Two of these per tool plate, 800 a year, locate a robot's tool each time it docks. Depths count from the coupling face.

A hardened taper pin enters from that face. Its tapered nose comes first and finds the mouth; its parallel root, 20 g6 and 6.5 mm long, then does the locating. The root pushes sideways with up to 11.1 kN. Side play must stay under 0.04 mm, and the pin must never jam.

The seat is a 27 JS6 bore in aluminium, 18.2 mm deep, ending on a shoulder round a 22 mm hole. Only 2.9 mm of metal separates it from a neighbouring counterbore, so don't strain it more than you must. The part still has to sit tight at 60 °C. An M5 set screw reaches it radially at 9.2 mm depth as a second safeguard.

Repeated docking under 11,136 / (20 × 5.3) = 105 MPa needs a hard bore, so this is 100Cr6: turned, hardened to 60 HRC and ground inside and out.

The outside is 27.025 js5, which is 0.014 to 0.036 mm tight in the seat. That is light enough for the 2.9 mm web. Aluminium outgrows steel by about 0.012 mm at 60 °C, so even the loosest pair keeps 0.002 mm.

Pressing in closes the bore by an estimated 0.005 to 0.014 mm. It is therefore ground to 20.01 H5, which leaves 0.003 to 0.034 mm of play on the pin.

The mouth has an R1 rounding to receive the tapered nose. At the other end a slight taper, 1.2 mm long, starts the bush straight. It is 18 mm long and sits 0.2 mm below the coupling face. A groove 1 mm deep at mid-length takes the set screw and leaves 2.5 mm of wall.

The part in CadQuery (millimetres):

```python
"""Locating bush. z = 0 is the end on the seat's shoulder, 18.2 mm below the coupling face; the mouth is at z = 18."""

from math import radians, tan
import cadquery as cq

LEAD_IN = 0.4
GROOVE_W, GROOVE_DEPTH, GROOVE_FLANK = 4, 1, 45  # seat of the set screw's tip
BUSH_D = 27
BUSH_BORE = 20
BUSH_L = 18
BUSH_MOUTH_R = 1
BUSH_EDGE = 0.2
BUSH_PRESS, BUSH_LEAD = 0.025, 1.2  # light, for the thin web beside the seat, and still tight at 60 C; shoulder and set screw hold the bush
BUSH_GROUND_BORE = BUSH_BORE + 0.01  # closes to size as the bush is pressed in


def screw_groove(r, z, beyond=0):
    """Corners of a set screw's groove in a turned profile, rising along z; its flanks may run on beyond r."""
    half = GROOVE_W / 2 + (GROOVE_DEPTH + beyond) / tan(radians(GROOVE_FLANK))
    return [(r + beyond, z - half), (r - GROOVE_DEPTH, z - GROOVE_W / 2), (r - GROOVE_DEPTH, z + GROOVE_W / 2), (r + beyond, z + half)]


r, bore = (BUSH_D + BUSH_PRESS) / 2, BUSH_GROUND_BORE / 2
bush = (
    cq.Workplane("XZ")
    .polyline([(bore, 0), (r - LEAD_IN, 0), (r, BUSH_LEAD), *screw_groove(r, BUSH_L / 2), (r, BUSH_L), (bore, BUSH_L)])
    .close()
    .revolve(360, (0, 0, 0), (0, 1, 0))
)
bush = bush.faces(">Z").edges(cq.selectors.RadiusNthSelector(0)).fillet(BUSH_MOUTH_R)
bush = bush.faces(">Z").edges(cq.selectors.RadiusNthSelector(-1)).chamfer(BUSH_EDGE)

result = bush
```
